Hospitals stick an A7 asset label (74 x 105 mm, upright) on each of our robots. I'd like a separate plate for it on the right-hand door, so that a label can be scraped off without scarring the door.

The door is a smooth ABS leaf. Where the plate goes, centred 382 mm above the floor, its outside is a nearly cylindrical face with a radius of 234 mm, leaning back about 4°. At 60 mm above and below the centre, the radius has changed by about 4.5 mm. When the door opens, this face slides behind a fixed shell with a 5 mm gap, and the plate goes with it. A bracket inside the shell takes 2.3 mm of that gap, level with the plate's lowest 12 mm. There's no load but wiping, scraping and disinfectant. We build 200 robots a year, one plate on each.

The plate has to be hard enough to scrape, thin enough to pass behind the shell, and curved like the door. I take 1 mm 5052 sheet, laser-cut and rolled to a radius of 234, then tumbled and painted grey. With its glue it stands a little over 1 mm proud, so more than 3 mm of the 5 mm gap remain, and about 1.5 mm where it passes the shell's bracket.

At 84 x 120 mm it leaves 5 mm beside an A7 label and 7.5 mm above and below, enough to stick one on by eye.

The door's radius changes over the plate's height, but a plain cylinder is close enough. Over half the width, 42 mm, a change of 4.5 mm in radius shifts the surface by less than 0.1 mm, which the adhesive fills. A double-curved plate would need a forming tool for nothing.

The corners have a 4 mm radius, and tumbling takes off the cut edge, so a cleaning cloth doesn't catch.

The model, in CadQuery:

```python
"""Door plate, drawn upright: z is the axis of its curve, and z = 0 is its mid-height, 382 mm above the floor on the robot."""

import cadquery as cq

BASE_R = 250
WAIST = [(248, 302), (242.3, 376), (236.8, 450), (229, 610), (226, 780), (231.5, 925), (247, 1035)]
DOOR_PLATE, DOOR_PLATE_AT = (84, 120, 1), (16.5, 382)
DOOR_INSET = 8


def radius_at_height(curve, z):
    """Radius of a profile at a height."""
    lo, hi = 0, 1
    for _ in range(30):
        u = (lo + hi) / 2
        lo, hi = (u, hi) if curve.positionAt(u).y < z else (lo, u)
    return curve.positionAt(u).x


def on_waist(z):
    return radius_at_height(cq.Edge.makeSpline([cq.Vector(*p) for p in WAIST]), z)


DOOR_PLATE_R = round(on_waist(DOOR_PLATE_AT[1]) - DOOR_INSET)

width, high, t = DOOR_PLATE
outline = cq.Workplane("XZ").rect(width, high).extrude(BASE_R).edges("|Y").fillet(4)
plate = (
    cq.Workplane("XY")
    .circle(DOOR_PLATE_R + t)
    .circle(DOOR_PLATE_R)
    .extrude(high / 2, both=True)
    .intersect(outline)
)

result = plate
```
